This panel closes the front of a field robot's body and carries its two cameras. One is needed a year. Datum: x from the robot's middle, z from the ground, in the plane of the frame's front.

- Frame to cover: posts at x ±327 (outer faces ±337), legs at x ±274 (they end at z 104, and are to be covered down to z 150), rails at z 444 and 794, top at z 804. All are 20 mm aluminium profiles with slots for M5.
- Side panels lie against the posts' outer faces and reach 2.5 mm forward of the datum plane. A solar panel's frame lies on the top at z 804 and juts 12 mm forward.
- Keep free: a picker moves within x ±258 below z 415.
- Four bearing blocks, 16 wide and 71 high, stand on the same plane at x ±274 and ±327, centred at z 395.
- Hands and cables must get through within x -230 to 20, z 540 to 770.
- Pan camera, 0.46 kg, its pan axis 122 mm out: four M4 on 56 x 44 at (135, 738). Row camera: two M3, 34 apart, at (139, 596). Each has a cable at its centre.
- Outdoors; temperature swings of 40 K.

The panel has to cover an irregular frame, dodge four bearing blocks and stand the weather. For one piece a year I laser cut it from 2.5 mm acrylic, so the outline costs no tooling.

It is a portal: legs 72 mm wide run down to z 140 beside an opening whose top edge is at z 422. Notches leave 2 mm above, below and beside the blocks, with a 33 mm strip between each pair to join leg and body. The window runs from x -245 to 30 and z 525 to 782. Its corners have a 3 mm radius, the outline's 1.5 mm, because acrylic cracks from sharp corners.

Acrylic grows about 47 millionths per kelvin more than aluminium. Over 654 mm and 40 K that is 1.2 mm, or 0.6 mm at each side; the upper corner holes, 435 mm from the middle, move 0.8 mm. The twelve frame holes are 7 mm for M5 screws, which leaves 1 mm all round; 6.5 mm would leave 0.75 mm, just too little. A 15 mm washer under each head still laps the hole by nearly 3 mm when the screw stands at its side. The outline needs room too: if it filled the 674 mm between the side panels and touched the solar panel's frame, it would bow or crack in the heat. So it is 672 mm wide and ends at z 803, which leaves 1 mm at each side and at the top; the posts and the top rail lie behind these gaps. The pan camera's moment is at most 0.46 × 9.81 × 0.122 = 0.55 N m, about 13 N of pull on its upper screws. Both cables get 14 mm holes.

The model, in build123d:

```python
"""Front panel, drawn flat: y here is the height z of the brief, and the thickness runs along z, forward from the frame."""

from build123d import *

PANEL_T = 2.5
M3_HOLE = 3.4
M4_HOLE = 4.5
PANEL_HOLE = 7  # lets the acrylic grow on the frame, under washers of 15
EDGE_GAP = 1  # lets it grow toward the side panels and the solar panel
BAR, HALF = 20, 10
SKIN_X = 337
POST_X = SKIN_X - HALF
INNER_X = POST_X - HALF
RAIL_Z = 104
DECK_Z = RAIL_Z + 2 * BAR
POST_L = 660
TOP_Z = DECK_Z + POST_L
LEG_X, LEG_L = 274, 330
BLOCK_L = 71
PIVOT_Z = 395
OPENING_Z, LEG_FOOT_Z, WINDOW = 422, 140, (-245, 30, 525, 782)
FRONT_SCREWS = {"top": (-300, 0, 300), "leg rail": (-300, -120, 300), "leg": (165,), "post": (500, 600)}
CAMERA_AT = (135, 738)
CAMERA_SCREWS = (56, 44)
ROW_CAMERA_AT, ROW_CAMERA_SCREWS = (139, 596), 34
Z = Vector(0, 0, 1)
SIDES = {-1: "near", 1: "far"}


def grid(du, dv, at=(0, 0)):
    """The four corners of a rectangular hole pattern."""
    return [(at[0] + i * du / 2, at[1] + j * dv / 2) for i in (-1, 1) for j in (-1, 1)]


def outline(points, radius=0):
    """A face through corner points, its corners rounded."""
    area = sum(a[0] * b[1] - a[1] * b[0] for a, b in zip(points, [*points[1:], points[0]]))
    face = Face(Wire.make_polygon([Vector(*p) for p in (points if area > 0 else points[::-1])]))
    return face.fillet_2d(radius, face.vertices()) if radius else face


def rod(d, start, way, length):
    """A cylinder from a point along a direction: a boss to add or a hole to take away."""
    return Solid.make_cylinder(d / 2, length, Plane(origin=start, z_dir=way))


def holes(points, d):
    """Through holes along z in the part that is being built."""
    add([rod(d, (u, v, -500), Z, 1000) for u, v in points], mode=Mode.SUBTRACT)


def front_screws():
    rows = FRONT_SCREWS
    return {"top": [(x, TOP_Z - HALF) for x in rows["top"]], "leg rail": [(x, RAIL_Z + LEG_L + HALF) for x in rows["leg rail"]],
            **{f"{SIDES[s]} leg": [(s * LEG_X, z) for z in rows["leg"]] for s in SIDES}, **{f"{SIDES[s]} post": [(s * POST_X, z) for z in rows["post"]] for s in SIDES}}


leg_in, low, high = LEG_X - HALF, PIVOT_Z - BLOCK_L / 2 - 2, PIVOT_Z + BLOCK_L / 2 + 2
edge, top = SKIN_X - EDGE_GAP, TOP_Z - EDGE_GAP
half = [(leg_in - 4, OPENING_Z), (leg_in - 4, high), (LEG_X + HALF, high), (LEG_X + HALF, low), (leg_in, low), (leg_in, LEG_FOOT_Z),
        (edge, LEG_FOOT_Z), (edge, low), (INNER_X, low), (INNER_X, high), (edge, high), (edge, top)]  # notched round the pillow blocks
x0, x1, z0, z1 = WINDOW
with BuildPart() as p:
    extrude(outline(half + [(-x, z) for x, z in reversed(half)], 1.5), PANEL_T)
    extrude(outline([(x0, z0), (x1, z0), (x1, z1), (x0, z1)], 3), PANEL_T, mode=Mode.SUBTRACT)
    holes([q for row in front_screws().values() for q in row], PANEL_HOLE)
    holes(grid(*CAMERA_SCREWS, CAMERA_AT), M4_HOLE)
    holes([(ROW_CAMERA_AT[0] + s * ROW_CAMERA_SCREWS / 2, ROW_CAMERA_AT[1]) for s in SIDES], M3_HOLE)
    holes([CAMERA_AT, ROW_CAMERA_AT], 14)  # cable ways

result = p.part
```
